The stopper cylinder needs a place for its type and date code that can be read from the port side and from the side next to it. The aluminium housing is 52 mm square over its faces and 86 mm high. The corner between those two sides is cut off at 45 degrees, 3.2 mm back along each face, with its edges rounded to 1.5 mm. Each face is flat from the cut to about 17 mm from the housing's middle, then falls away. The surface is anodised grey and sees oily hands and up to 60 °C. Allow for 5,000 a year, put on by hand.

Self-adhesive polyester film, 0.15 mm thick with its adhesive, bends round the 1.5 mm edges and stands up to oil and 60 °C. The film itself is 0.05 mm and the rest is soft acrylic adhesive: film of the full 0.15 mm would be 27 times as stiff and would tend to spring off the edges, as one end has only about 3 mm of flat to hold it. It is cut flat on a steel-rule die, which is cheap for a plain rectangle.

The strip is 29 mm high and wraps the corner: one end lies on the port face, the middle on the 45 degree cut, the other end on the next face. Its ends stop 19 and 17.5 mm from the housing's middle, so both stick to flat metal and do not reach the edge where the face falls away. Developed, it is about 13.5 mm wide. A line of type across it would go round the corner, and neither side would show it whole. So the type and date code run up the strip in one line on the cut, which both sides see at 45 degrees. The cut's flat is 3.3 mm wide and takes type 2 mm high, which leaves room for some 18 characters only.

The model, in CadQuery:

```python
"""Label, as it sits on the housing: Z is the housing's axis, and the port face is at -Y.

z = 0 is the label's lower edge, 28 mm above the housing's base.
"""

from math import sqrt
import cadquery as cq

BODY_W = 52
OVER_CORNERS = 69
LOBE_R = 1.5
LABEL_T = 0.15
LABEL_H = 29
LABEL_END_X, LABEL_END_Y = -19, -17.5


def corner_square(skin=0):
    """The housing's square outline, with its corners cut off and rounded.

    It is LABEL_H high, and larger by skin on every side.
    """
    width = BODY_W + 2 * skin
    corner_cut = width - (OVER_CORNERS + 2 * skin) / sqrt(2)
    return (
        cq.Workplane("XY")
        .rect(width, width)
        .extrude(LABEL_H)
        .edges("|Z")
        .chamfer(corner_cut)
        .edges("|Z")
        .fillet(LOBE_R + skin)
    )


label_corner = (
    cq.Workplane("XY")
    .box(BODY_W, BODY_W, LABEL_H, centered=False)
    .translate((LABEL_END_X - BODY_W, LABEL_END_Y - BODY_W, 0))
)

label = corner_square(LABEL_T).cut(corner_square()).intersect(label_corner)

result = label
```
